Background: a pool robot's rollers are tubes, and a toothed track drives them through a wheel in each end. Sizes from the roller axis; z from the robot's mid-plane, in mm.

- The tube ends at z = 164.5. Its bore is 36, with two keys 5 wide and 1.5 high, 154.3° apart.
- Tube holes for 2.9 screws: at one end z = 159.5, at the other z = 146, on opposite sides of the wheel.
- The track lies between z = 168 and 193. Its teeth are 4.4 high at 10.3 pitch, 5 wide at the root and 2.6 at the tip. The wheel needs 22 teeth.
- Runs on a fixed bearing from z = 173 to 194.4, in gritty water. The bearing is 26 across at its outer end and tapers to 25.5 at z = 175.5, then to 23 at its inner end.
- During assembly it rests in a cup of 70.6 diameter, z = 163.8 to 167.4.
- Torque: 5.5 N m peak, at about 60 rpm.
- The tube must flood and drain through it.
- 120,000 a year, one design for all four places.

Four places and one design mean that the spigot carries both screw pilots, on opposite sides; each tube end uses one. The spigot goes 24 mm into the tube, with two grooves for the keys. At 5.5 N m and about 17 mm radius the keys share 320 N, some 6 MPa on their flanks, so the screw only has to hold the wheel in.

I mould it in acetal, which slides well in water and keeps its tooth shape. The 22 grooves are 3.4 mm deep, less than the 4.4 mm teeth, so the track rides on the groove floors. A 69 mm flange keeps the track off the brush side and rests in the assembly cup.

The bore is 26.4 mm at its outer end and tapers with the bearing, which leaves 0.2 mm a side for fine grit; coarser grit leaves through the hub's slots. Six 2 mm slots through the hub, and an open floor behind it, let water and air in and out of the tube. Six spokes join the hub to the rim and avoid thick sections.

The model, in CadQuery:

```python
"""Wheel."""

import math
import cadquery as cq

DRAFT = 0.7
PLAY = 0.2  # a side, on wet bearings and slides
BRUSH_SHIFT = -4.5
FINS = 14
SLIT_PITCH = 28.3
TUBE_D, TUBE_WALL, TUBE_END = 42, 3, 164.5
KEY_WIDTH, KEY_HEIGHT, SPIGOT_LENGTH, SPOKES, FLUTE = 5, 1.5, 24, 6, 2
FLANGE_D, FLANGE_THICKNESS = 69, 3
BRUSH_SCREW, WHEEL_SCREW, ROLLER_PILOT = 5 * SLIT_PITCH, 159.5, 2.3
TRACK_IN = 168
TRACK_OUT = 194
TOOTH_PITCH, TOOTH_HEIGHT, TOOTH_ROOT, TOOTH_TIP = 10.3, 4.4, 5, 2.6
TRACK_STRETCH = 0.006
TRACK_BITE = 0.8
RIM_GAP = 0.2
TRACK_BACK = 2
WHEEL_TEETH = 22
WHEEL_R = WHEEL_TEETH * TOOTH_PITCH * (1 + TRACK_STRETCH) / (2 * math.pi) - TRACK_BACK / 2 - TRACK_BITE
GROOVE_DEPTH = TOOTH_HEIGHT - TRACK_BITE
BEARING_D = 26


def slope(degrees):
    return math.tan(math.radians(degrees))


def rectangle(u0, u1, v0, v1):
    return [(u0, v0), (u1, v0), (u1, v1), (u0, v1)]


def outline(corners, z, inset=0.0):
    """A wire at height z through corners (u, v) that run anticlockwise, drawn in by inset."""
    points, moved = [cq.Vector(u, v, z) for u, v in corners], []
    for k, point in enumerate(points):
        a = (point - points[k - 1]).normalized()
        b = (points[(k + 1) % len(points)] - point).normalized()
        moved.append(point + cq.Vector(0, 0, 1).cross(a + b) * (inset / (1 + a.dot(b))))
    return cq.Wire.makePolygon(moved, close=True)


def prism(corners, z0, z1, draft=DRAFT):
    """An outline drawn from z0 to z1, narrowing by the draft."""
    ends = [outline(corners, z0), outline(corners, z1, abs(z1 - z0) * slope(draft))]
    return cq.Workplane(obj=cq.Solid.makeLoft(ends, True))


def peg(d, z0, z1, draft=DRAFT):
    """A round boss or hole: d across at z0, narrowing by the draft toward z1."""
    length = abs(z1 - z0)
    heading = cq.Vector(0, 0, 1 if z1 > z0 else -1)
    return cq.Workplane(
        obj=cq.Solid.makeCone(d / 2, d / 2 - length * slope(draft), length, cq.Vector(0, 0, z0), heading)
    )


def ring(tool, radius, count, first=0):
    """Copies of a tool, evenly spaced about Z."""
    shape = tool.val()
    return cq.Workplane("XY").polarArray(radius, first, 360, count).eachpoint(lambda loc: shape.moved(loc))


SCREW_GAP = 180 - 360 / FINS  # the gap between fins in which the brush's screws stand


def keys(play=0.0):
    """The two ribs in the tube's bore, which carry the wheels' torque and let a wheel in only with its teeth and its hole in line."""
    bore, half = TUBE_D / 2 - TUBE_WALL, KEY_WIDTH / 2 + play
    key = prism(rectangle(bore - KEY_HEIGHT - play, bore + 1, -half, half), TUBE_END, start, draft=-0.5)
    return [key.rotate((0, 0, 0), (0, 0, 1), angle) for angle in (0, SCREW_GAP)]


def grooves(radius, teeth, first):
    """The seats of the track's teeth in a wheel's rim; the track rides on their floors."""
    mouth, floor = TOOTH_ROOT / 2 + 1.1, TOOTH_TIP / 2 + 0.5
    corners = [(-GROOVE_DEPTH, -floor), (1, -mouth), (1, mouth), (-GROOVE_DEPTH, floor)]
    return ring(prism(corners, TRACK_IN - 0.5, TRACK_OUT + 1, draft=-0.5), radius, teeth, first)


def spokes(rim, count, floor):
    """The room to core from a wheel, down to floor, which leaves a hub for the bearing, and ribs out to the rim."""
    rib = prism(rectangle(BEARING_D / 2, rim + 1, -1, 1), floor, TRACK_OUT)
    return (
        peg(2 * rim, TRACK_OUT, floor)
        .cut(peg(BEARING_D + 5.2, floor, TRACK_OUT))
        .cut(ring(rib, 0, count))
        .faces("<Z")
        .edges()
        .fillet(0.7)
    )


spigot, start, shoulder = TUBE_D - 2 * TUBE_WALL, TUBE_END - SPIGOT_LENGTH, TUBE_END + FLANGE_THICKNESS

# the spigot in the tube
part = (
    cq.Workplane("XZ")
    .polyline([
        (spigot / 2 - 0.2, TUBE_END),
        (spigot / 2 - 4, TUBE_END),
        (spigot / 2 - 3.7, start),
        (spigot / 2 - 1.2, start),
        (spigot / 2 - 0.45, start + 1),
    ])
    .close()
    .revolve(360, (0, 0, 0), (0, 1, 0))
)
for key in keys(0.1):
    part = part.cut(key)

# the spigot's two pilots, opposite each other: one meets a screw at the tube's right end, the other at its left
for side, z in ((-1, WHEEL_SCREW), (1, BRUSH_SCREW - BRUSH_SHIFT)):
    pilot = (
        cq.Workplane("YZ", origin=(side * 10, 0, z))
        .circle(ROLLER_PILOT / 2)
        .extrude(side * (TUBE_D / 2 - 10))
    )
    part = part.cut(pilot)

part = (
    part.union(peg(FLANGE_D, TUBE_END, shoulder, draft=1))
    .union(peg(2 * (WHEEL_R - RIM_GAP), shoulder, TRACK_OUT, draft=0.5))
    .cut(grooves(WHEEL_R, WHEEL_TEETH, SCREW_GAP / 2))  # in line at both ends of the tube
    .cut(spokes(WHEEL_R - GROOVE_DEPTH - 1.8, SPOKES, shoulder))
    .cut(peg(BEARING_D + 2 * PLAY, TRACK_OUT, shoulder))
    .cut(peg(BEARING_D + 2, TRACK_OUT, TRACK_OUT - 0.9, draft=45))
)

# the tube floods, drains and loses its air through the floor and through flutes in the hub, which also pass grit
drain = cq.Workplane("XY", origin=(0, 0, TUBE_END)).circle((BEARING_D - 0.5) / 2).extrude(FLANGE_THICKNESS)
flute = prism(rectangle(-1, 4, -FLUTE / 2, FLUTE / 2), shoulder, TRACK_OUT, draft=-0.5)
part = part.cut(drain).cut(ring(flute, BEARING_D / 2, SPOKES, 180 / SPOKES))

result = part
```
